This plate closes the rear of a block of sixteen battery cells and takes their swelling. Datum: mid-width, the cell-side face, the tray floor. Two cell rows press on it, centred at x = ±111, with 3 kN each when new and 18 kN when aged. Two steel loops, 25 high and 2 thick, hold it at z = 50.5 and 173.5; they pass round its ends and are slid on vertically.

It stands over two 8 mm collars, 2 high, at x = ±150, 15 behind the datum face. M6 bolts come down through it into these, and the lid's seats bear on it at z = 218.5. Its place varies by ±0.7 front to back. The case walls are 436 apart, and the rear wall is 34 behind the cells. The 100 kg block is lowered in from above, gripped at its two ends. The front plate should share the section; there a 96 high window and a 22 deep notch are cut out. We need 32,000 of these yearly.

Bending settles the section. Each row pushes 18 kN about 100 mm inboard of the loops, so the middle sees 1.8 kN·m. Two 7 mm skins, 30 mm over all, joined by slanting webs, give about 27,800 mm³ over the full height, or 65 N/mm². With the front plate's window and notch cut out, about 12,700 mm³ is left and the stress is 142 N/mm², against a yield near 240 for 6061-T6. So one extrusion serves both.

The profile carries nearly everything else. Its ends are fully rounded, so the loops bend over a 15 mm radius. The bolt bores are round, 11 mm across, which lets the plate shift with the block's length over the collars. Sideways, an extrusion this wide commonly varies by about ±2 in their 300 mm pitch. Bores 8.6 wide would leave 0.3 a side and allow only ±0.6, so the plate might not go down over both collars. At 11 mm there is 1.5 all round, which allows ±2.6 even with the plate 0.7 off front to back; the lid's 14 mm seats still cover them. Two 6.75 mm ports are tapped M8, 20 deep, for lifting eyes. After sawing to 218.5 mm, only the threads and 3 mm lead-ins for the loops are machined. The plate is 418 wide, which leaves room for the loops inside the walls.

The part in CadQuery (millimetres):

```python
"""Rear end plate. A length of extrusion that bears the cells' swelling. The block is lowered into its tray by two eye bolts in each plate."""

import math
import cadquery as cq

SIDES = (-1, 1)
PITCH = {3: 0.5, 4: 0.7, 5: 0.8, 6: 1, 8: 1.25, 16: 2}
EYE_M = 8
TRAY_T = 2
LID_T = 1.5
END_W, END_T, END_SKIN, END_WEB, END_WEB_ANGLE = 418, 30, 7, 4, 45  # at its window the front plate yields at 30 kN a row
CHAMBERS, CHAMBER_PITCH, CHAMBER_R = 7, 38, 1.5
END_LEAD = 3
END_EYE_X, END_EYE_THREAD = 163, 20
TIE_X = 150
TIE_OUT = END_T / 2
TIE_L = 222
TIE_BORE = 11  # clears the tray's 8 mm collars although the extrusion's width varies
END_H = TIE_L - LID_T - TRAY_T

END_EYES = [(s * END_EYE_X, END_T / 2) for s in SIDES]


def end_section():
    """Two skins on a truss of webs, with a chamber for each tie bolt and a port for each eye bolt; y = 0 faces the cells."""
    room, slant = END_T - 2 * END_SKIN, math.radians(END_WEB_ANGLE)
    base = CHAMBER_PITCH - END_WEB / math.sin(slant) + room / math.tan(slant)
    chamber = cq.Sketch().trapezoid(base, room, END_WEB_ANGLE).vertices().fillet(CHAMBER_R)
    chambers = [
        cq.Location(((k - (CHAMBERS - 1) / 2) * CHAMBER_PITCH, END_T / 2, 0), (0, 0, 1), 180 * k)
        for k in range(CHAMBERS)
    ]
    near, far = END_EYE_X + EYE_M / 2 + END_WEB, END_W / 2 - END_SKIN
    return (
        cq.Sketch()
        .push([(0, END_T / 2)])  # the straps run round its ends, which fall away from the cans' corners
        .slot(END_W - END_T, END_T)
        .reset()
        .push(chambers)
        .each(lambda loc: chamber.moved(loc), mode="s")
        .reset()
        .push([(s * (near + far) / 2, END_T / 2) for s in SIDES])
        .slot(far - near - room, room, mode="s")
        .reset()
        .push([(s * TIE_X, TIE_OUT) for s in SIDES])
        .circle(TIE_BORE / 2, mode="s")
        .reset()
        .push(END_EYES)
        .circle((EYE_M - PITCH[EYE_M]) / 2, mode="s")
        .reset()
    )


plate = cq.Workplane("XY").placeSketch(end_section()).extrude(END_H)

# lead-ins for the straps, along the outer face
plate = plate.cut(
    cq.Workplane("YZ")
    .pushPoints([(END_T, 0), (END_T, END_H)])
    .polygon(4, 2 * END_LEAD)
    .extrude(END_W, both=True)
)
# and across the ends
plate = plate.cut(
    cq.Workplane("XZ", origin=(0, 0, END_H / 2))
    .rarray(END_W, END_H, 2, 2)
    .polygon(4, 2 * END_LEAD)
    .extrude(-END_T)
)
plate = plate.cut(
    cq.Workplane("XY", origin=(0, 0, END_H))
    .pushPoints(END_EYES)
    .circle(EYE_M / 2)
    .extrude(-END_EYE_THREAD)
)

result = plate
```
